One end of a conveyor drum turns on this fixed shaft, and the motor's nine leads leave through it. Stations run outward from the inner face of the drum bearing.

- −93 to −35: held in a 50 mm hub, against 383 N m, or 843 at a start.
- 0 to 20: bearing 50 × 90 × 20, which it locates both ways.
- 28 to 42: two lip seals for a 40 mm shaft.
- 60 to 110: conveyor bracket with a 30 mm slot, pushing with 6.4 kN.
- From 110: a terminal box that must not turn, clamped by an M20 × 1.5 nipple reaching 12 mm in.
- Behind that nipple, after a 3 mm gap: a second M20 × 1.5 nipple, 12 mm of thread and a 7 mm nose. It squeezes a seal stack 17.5 mm across and 19.5 mm long, and needs 3 mm of further travel.
- The lead bundle is 8.2 mm thick and enters from the hub end at a slant.

Yearly need: 1,500.

The bending stress is greatest where the 40 mm part begins, at 26.5 mm. The lever to the bracket's middle is 58.5 mm, so the moment is 374 N m. With a 14 mm bore the section gives 60 MPa, easy for C45, and the bore still passes the 8.2 mm bundle freely.

The shaft is turned from bar and its seats are ground, with undercuts for the wheel. A 58 mm collar stops hub and bearing, and a groove takes the bearing's circlip. The hub seat is 0.055 mm tight and has a 14 mm keyway for the torque.

At the hub end the bore opens in a rounded funnel to 30 mm, so that slanting leads aren't cut. At the other end it widens to 17.5 mm for the seal stack and then to 30 mm of M20 thread. The thread leaves 4.9 mm of steel under each flat. The flats are 29.8 mm across and run 4 mm past the bracket, where they key the box.

The model, in build123d:

```python
"""Hollow shaft. The leads enter by a rounded funnel, and leave through their seal and the two nipples; the seal passes clear of the thread."""

import math
from build123d import *

edge_break = 0.3
face_length = 600
drum_bearing, drum_bearing_depth = (50, 90, 20), 35  # NU210 takes belt and tooth force at the gear end and lets the drum grow; 6210 locates it at the other
drum_bearing_play = 0.017
shaft_d, across_flats, flat_length, bracket_span = 40, 29.8, 50, 650  # the flats lie in the 30 mm slots of the conveyor's brackets
shaft_collar_d, shaft_seat_length, shaft_hub_d, shaft_hub_length = 58, 26.5, 50, 58
shaft_key = (14, 9, 50, 5.5, 3.8)  # DIN 6885: width, height, length, depth in shaft and in hub
lead_bore, funnel_d, funnel_depth, funnel_lip, funnel_blend, box_spigot_length = 14, 30, 22, 2, 10, 4
shoulder_arc = 78  # the shoulder of each flat is broken over this angle, down to its fillet
shaft_press = 0.055
stub_fillet = 1
keyway_fillet = 0.5
undercut_width, undercut_depth, undercut_fillet, undercut_ramp = 3, 0.4, 0.6, 15  # for the grinding wheel, at each shoulder of a seat
drum_clip = (2, 47, 2.15, 6.9, 5.1, 2.5, 6.3)
seat_lead = 1
casing_length = 250
rear_hub_length = 105
nipple_d = 20
nipple_pitch = 1.5
nipple_grip = 12
nipple_gap = 3
seal_nipple_length = 12
seal_nipple_nose = 7
seal_take_up = 3
seal_room_d = 17.5
thrust_washer_thickness = 2
seal_disc_thickness = 3.5
lead_seal_length = 10.5
face_z = face_length / 2
casing_z = casing_length / 2
drum_bearing_z = face_z - drum_bearing_depth
rear_hub_z = casing_z + rear_hub_length
box_z = bracket_span / 2 + flat_length


def tan(degrees):
    return math.tan(math.radians(degrees))


def polar(radius, degrees, z=0):
    return Vector(radius * math.cos(math.radians(degrees)), radius * math.sin(math.radians(degrees)), z)


def radial(radius, degrees, z=0):
    """A place on a cylinder, with z pointing outward and x along the drum."""
    return Location(Plane(polar(radius, degrees, z), x_dir=(0, 0, 1), z_dir=polar(1, degrees)))


def outline(*corners, plane=Plane.XY):
    """A sketch through corners (u, v), or (u, v, radius) where one is rounded."""
    with BuildSketch(plane) as sketch:
        with BuildLine():
            Polyline(*[c[:2] for c in corners], close=True)
        make_face()
        for u, v, *radius in corners:
            if radius:
                fillet(sketch.vertices().sort_by_distance((u, v, 0))[0], radius[0])
    return sketch.sketch


def half_section(*corners):
    """Half the section of a round piece, through corners (r, z)."""
    return outline(*corners, plane=Plane.XZ)


def undercut(radius, z, way):
    """Corners from a seat of that radius, which lies on that side of z, to its shoulder at z."""
    floor = radius - undercut_depth
    return [(radius, z + way * undercut_width), (floor, z + way * (undercut_width - undercut_depth / tan(undercut_ramp))), (floor, z, undercut_fillet)]


def shaft_keyway(key, shaft, z):
    """The room of a closed keyway on the +x side of a shaft, centred at z."""
    width, height, length, depth, _ = key
    with BuildPart() as room:
        with BuildSketch(Plane(radial(shaft / 2 - depth, 0, z))):
            SlotOverall(length, width)
        extrude(amount=height)
        fillet(room.faces().sort_by(Axis.X)[0].edges(), keyway_fillet)
    return room.part


def fixed_shaft(collar_length, extra=0):
    """Origin in the shoulder of the drum bearing; the flats face along x."""
    flats, seat, hub, stub = bracket_span / 2 - drum_bearing_z, (drum_bearing[0] - drum_bearing_play) / 2, (shaft_hub_d + shaft_press) / 2, shaft_d / 2
    tip, foot, clip = flats + flat_length + extra, -collar_length - shaft_hub_length, drum_bearing[2]
    with BuildPart() as shaft:
        revolve(half_section(
            (0, foot), (hub - 1, foot), (hub, foot + 3), *undercut(hub, -collar_length, -1), (shaft_collar_d / 2, -collar_length), (shaft_collar_d / 2, 0), *reversed(undercut(seat, 0, 1)),
            (seat, clip), (drum_clip[1] / 2, clip), (drum_clip[1] / 2, clip + drum_clip[2]), (seat, clip + drum_clip[2]),
            (seat, shaft_seat_length - 1), (seat - 1, shaft_seat_length), (stub, shaft_seat_length, stub_fillet), (stub, tip - 1), (stub - 0.5, tip), (0, tip),
        ), Axis.Z)
        for side in (-1, 1):
            flat, beside = side * across_flats / 2, side * shaft_d
            extrude(half_section((flat, flats, stub_fillet), (beside, flats), (beside, tip), (flat, tip)), shaft_d, both=True, mode=Mode.SUBTRACT)
            extrude(half_section((flat - side * edge_break, tip), (flat, tip - edge_break), (flat, tip)), shaft_d, both=True, mode=Mode.SUBTRACT)
            corner = half_section((stub - edge_break, flats), (stub + edge_break, flats - 2 * edge_break), (stub + edge_break, flats))
            revolve(corner.rotate(Axis.Z, 90 - 90 * side - shoulder_arc / 2), Axis.Z, shoulder_arc, mode=Mode.SUBTRACT)
        add(shaft_keyway(shaft_key, shaft_hub_d, foot + shaft_hub_length / 2), mode=Mode.SUBTRACT)
    return shaft.part


hollow_foot, hollow_tip = rear_hub_z - shaft_hub_length - drum_bearing_z, box_z + box_spigot_length - drum_bearing_z
seal_nipple_depth = nipple_grip + nipple_gap
nipple_thread_depth = seal_nipple_depth + seal_nipple_length + seal_take_up
nipple_core_d, nipple_core_depth = nipple_d - nipple_pitch, nipple_thread_depth + 2 * nipple_pitch
seal_room_depth = seal_nipple_depth + seal_nipple_length + seal_nipple_nose + thrust_washer_thickness + lead_seal_length + 2 * seal_disc_thickness

thread_end, core_end, floor = [hollow_tip - depth for depth in (nipple_thread_depth, nipple_core_depth, seal_room_depth)]
with BuildPart() as shaft:
    add(fixed_shaft(drum_bearing_z - rear_hub_z, box_spigot_length))
    revolve(half_section(
        (0, hollow_foot - 1), (funnel_d / 2 + funnel_lip, hollow_foot - 1), (funnel_d / 2 + funnel_lip, hollow_foot), (funnel_d / 2, hollow_foot, funnel_lip),
        (lead_bore / 2, hollow_foot + funnel_depth, funnel_blend), (lead_bore / 2, floor), (seal_room_d / 2, floor), (seal_room_d / 2, core_end - seat_lead),
        (nipple_core_d / 2, core_end), (nipple_core_d / 2, thread_end), (nipple_d / 2, thread_end), (nipple_d / 2, hollow_tip), (0, hollow_tip),
    ), Axis.Z, mode=Mode.SUBTRACT)

result = shaft.part
```
